A small two-wheeled trailer needs an open tub for 200 N of loose kit, 50 a year, used outdoors in all weathers and knocked about. It stands on a flat frame with M6 bolts on the axle's line, at the middle and 130 mm either side, and one more on the centre line 192 mm ahead; the plates that carry the wheels stand 222 mm either side of the centre line. The load's centre should fall slightly ahead of the axle, so that the drawbar is pressed down.

At 50 a year an injection mould is out of reach, but a vacuum-forming tool is simple. HDPE suits it: it takes knocks in the cold and shrugs off mud and fuel. It must be a black, UV-stabilised grade, because plain HDPE turns brittle in the sun.

The sheet is drawn over a raised tool, so the walls lean out by about 5° to release it. They are drawn 3.4 mm thick, like the floor, but that is an average: forming stretches the sheet to about 1.8 times its area, so it must start at 6 mm, and the floor will stay thicker than the walls. Shallow ribs, 2.5 mm deep, run up all four sides, because flat walls of this size would flap, and end in a ledge under the rim. The rim's lip turns down at 45° and is trimmed upright, which stiffens the edge.

Over the rim the tub is 498 × 430 mm, which leaves 7 mm to each wheel plate, and it is 125 mm high. Its middle lies 12 mm ahead of the axle. Four 6.6 mm holes take the bolts, with large washers to spread their load. Four 8 mm holes drain the floor, 190 mm ahead of and behind the tub's middle and 150 mm either side, where they clear the frame. Without them rain would have to be tipped out, which won't do for a tub that is bolted down outdoors: full to the brim it would hold about 20 litres, or 200 N, as much again as its load.

The model, in FreeCAD:

```python
"""Tub. Its origin lies on its underside, below its middle and 12 mm ahead of the axle; +x is ahead and +z up.
TRAILER_AXLE, TUB_X and TUB_BOLTS are measured from the pin at the drawbar's front end."""

import math
import FreeCAD as App
import Part
from FreeCAD import Vector

CLEAR = {1.6: 1.8, 3: 3.4, 4: 4.5, 5: 5.5, 6: 6.6, 8: 9, 10: 11}
TRAILER_AXLE = -632
TUB_X = -620
TUB_RIM = (498, 430)
TUB_FOOT = (446, 378)
TUB_H = 125
TUB_T = 3.4
TUB_RIBS = (14, 12)
TUB_BOLTS = [(TRAILER_AXLE, y) for y in (-130, 0, 130)] + [(-440, 0)]
TUB_DRAINS = [(x, y) for x in (-190, 190) for y in (-150, 150)]  # from the tub's middle, clear of the frame


def bore(d, depth, top):
    return Part.makeCylinder(d / 2, depth, top - Vector(0, 0, depth))


def about_mast(angle, spots):
    return [(x * math.cos(math.radians(angle)) - y * math.sin(math.radians(angle)), x * math.sin(math.radians(angle)) + y * math.cos(math.radians(angle))) for x, y in spots]


TUB_FLARE, TUB_LIP, RIB_DEPTH, RIB_FLANK = 10, 4.5, 2.5, 6


def tub_wire(flare, z, less, depth):
    """An outline of the tub, with ribs of this depth: its foot widened by flare, then moved in by less."""
    a, b, corner, points = TUB_FOOT[0] / 2 + flare - less, TUB_FOOT[1] / 2 + flare - less, 16 - less, []
    for turn, (out, half, full, count) in enumerate([(b, a, TUB_FOOT[0], TUB_RIBS[0]), (a, b, TUB_FOOT[1], TUB_RIBS[1])] * 2):
        pitch, side = (full - 50) / count, [(corner / 2 - half, 0.134 * corner - out), (corner - half, -out)]
        for k in range(count):
            middle = pitch * (k - (count - 1) / 2)
            side += [(middle + way * (pitch / 4 + step * RIB_FLANK / 2 + 0.2 * less), depth * (step < 0) - out) for way, step in ((-1, 1), (-1, -1), (1, -1), (1, 1))]
        points += about_mast(90 * turn, [*side, *[(-x, y) for x, y in side[1::-1]]])
    return Part.makePolygon([Vector(x, y, z) for x, y in [*points, points[0]]])


def tub_body(wall):
    """All that the tub's outer face (wall = 0) or inner face holds, up to its rim. The ribs run out in a ledge under the rim."""
    levels = [(-9, 0, 0.33, 1, RIB_DEPTH), (-3.5, 3, 0.77, 0.77, RIB_DEPTH), (0, 9, 1, 0.3, RIB_DEPTH), (TUB_FLARE - 1, 108, 1, 0.35, RIB_DEPTH),
              (TUB_FLARE + 3.5, 115, 1, 0.35, 0.2), (TUB_FLARE + 4, TUB_H, 1, 0, 0.2)]  # flare, height, how the wall moves it in and up, rib depth
    return Part.makeLoft([tub_wire(flare + (1 - inward) * wall, z + up * wall, wall, depth) for flare, z, inward, up, depth in levels], True, True)


def tub_rim(down):
    """What lies under the rim's top, or under a face so far below it. The lip slopes at 45 degrees and is trimmed upright"""
    outlines = []
    for drop in (0, 4 * TUB_LIP):
        x, y = [size / 2 + drop - TUB_LIP - 0.41 * down for size in TUB_RIM]
        z = TUB_H - down - drop
        outlines.append(Part.makePolygon([Vector(-x, -y, z), Vector(x, -y, z), Vector(x, y, z), Vector(-x, y, z), Vector(-x, -y, z)]))
    return Part.makeLoft(outlines, True, True)


def make_tub():
    tub = tub_rim(0).cut(tub_rim(TUB_T - 0.3))  # the rim is drawn thinner
    tub = tub.common(Part.makeBox(*TUB_RIM, TUB_H, Vector(-TUB_RIM[0] / 2, -TUB_RIM[1] / 2, 0)))
    tub = tub.fuse(tub_body(0))
    tub = tub.cut(tub_body(TUB_T))
    bores = [bore(CLEAR[6], TUB_T, Vector(x - TUB_X, y, TUB_T)) for x, y in TUB_BOLTS]
    bores += [bore(8, TUB_T, Vector(x, y, TUB_T)) for x, y in TUB_DRAINS]
    return tub.cut(bores).removeSplitter()


result = make_tub()
Part.show(result)
```
